In a 40.5 kV drop-out fuse, the arc burns inside a vulcanised fibre liner, 17 mm outside and 13 mm bore. Design the tube that supports the liner over its full length, joins the two metal ferrules and insulates between them.

Measured from the bottom of the upper ferrule's socket:
- upper socket: 25 mm bore, 44 mm deep
- lower ferrule: 25 mm bore, open at both ends, from 410 to 448 mm
- lower mouth, where the gas leaves: 455 mm
- cross pins: 3 mm, one through each ferrule, at 28 and 430 mm, parallel and on the same side of the tube, with their centres 12 mm off the axis

At least 320 mm of air must remain between the ferrules. A 12.5 kA shot drives gas out of the mouth, and the recoil pulls on both joints. Design for 2.3 kN, where the hinge is estimated to yield. Rain, sun and dust, -30 to +70 °C. 3,000 a year.

The tube must insulate, hold gas pressure and pull on both ferrules at once, so it is glass cloth and epoxy. It is wound directly on the liner, and its own resin bonds the two. Paint protects the outside.

It is 25 mm outside, with a 4 mm wall. Between the ferrules 366 mm stays bare, against the 320 mm asked.

Both ends are turned to 24.8 mm, which leaves a 0.1 mm glue line in the 25 mm bores. The shorter joint is the lower one. At 2.3 kN it carries 2,300 / (π × 24.8 × 38) = 0.8 MPa in shear.

The cross pins back up the glue. Each lies in a 3.2 mm seat drilled across the tube's flank. The seat is 2 mm deep and leaves 1.9 mm of wall over the liner, so the pins lock the ferrules without breaking into the gas path.

CAD program (CadQuery, mm):

```python
"""Fuse tube."""

from math import cos, radians, tan
import cadquery as cq

POST_X = 280
RISER_X = 30
HEAD_X = -POST_X + RISER_X
TROUGH_X = 18.5
TROUGH_HALF = 3.3
FLANK_ANGLE = 45
TUBE_D, GLUE = 25, 0.1  # glue line
LINER_D = 17
DOME_R = 10
CAP_FLOOR = 11.5
FERRULE_L = 78
SOCKET_X = 34
CROSS_PIN_D = 3
CROSS_PIN_DROP = 12
UPPER_PIN_X = 62
BUTTON_T = 2
CAP_X = HEAD_X + TROUGH_X - TROUGH_HALF * tan(radians(FLANK_ANGLE)) + DOME_R * (1 / cos(radians(FLANK_ANGLE)) - 1)
HOLDER_X = CAP_X + CAP_FLOOR + BUTTON_T
HINGE_X = 279
MOUTH_X, LOWER_X = -7, (-52, -14)
TUBE_L = HINGE_X + MOUTH_X - HOLDER_X - SOCKET_X
PIVOT = (-32, 10)


def rod(d, start, end):
    """A round along the holder's axis."""
    return cq.Workplane("YZ").workplane(offset=start).circle(d / 2).extrude(end - start)


UPPER_BOND, LOWER_BOND = FERRULE_L - SOCKET_X, MOUTH_X - LOWER_X[0]
TUBE_NOTCHES = (UPPER_PIN_X - SOCKET_X, TUBE_L - MOUTH_X + PIVOT[0])
NOTCH_D = CROSS_PIN_D + 0.2

# seats of the cross pins
notches = (
    cq.Workplane("XZ")
    .pushPoints([(x, -CROSS_PIN_DROP) for x in TUBE_NOTCHES])
    .circle(NOTCH_D / 2)
    .extrude(TUBE_D, both=True)
)

tube = (
    rod(TUBE_D - 2 * GLUE, 0, TUBE_L)
    .union(rod(TUBE_D, UPPER_BOND, TUBE_L - LOWER_BOND))
    .cut(rod(LINER_D, 0, TUBE_L))
    .cut(notches)
)

result = tube
```
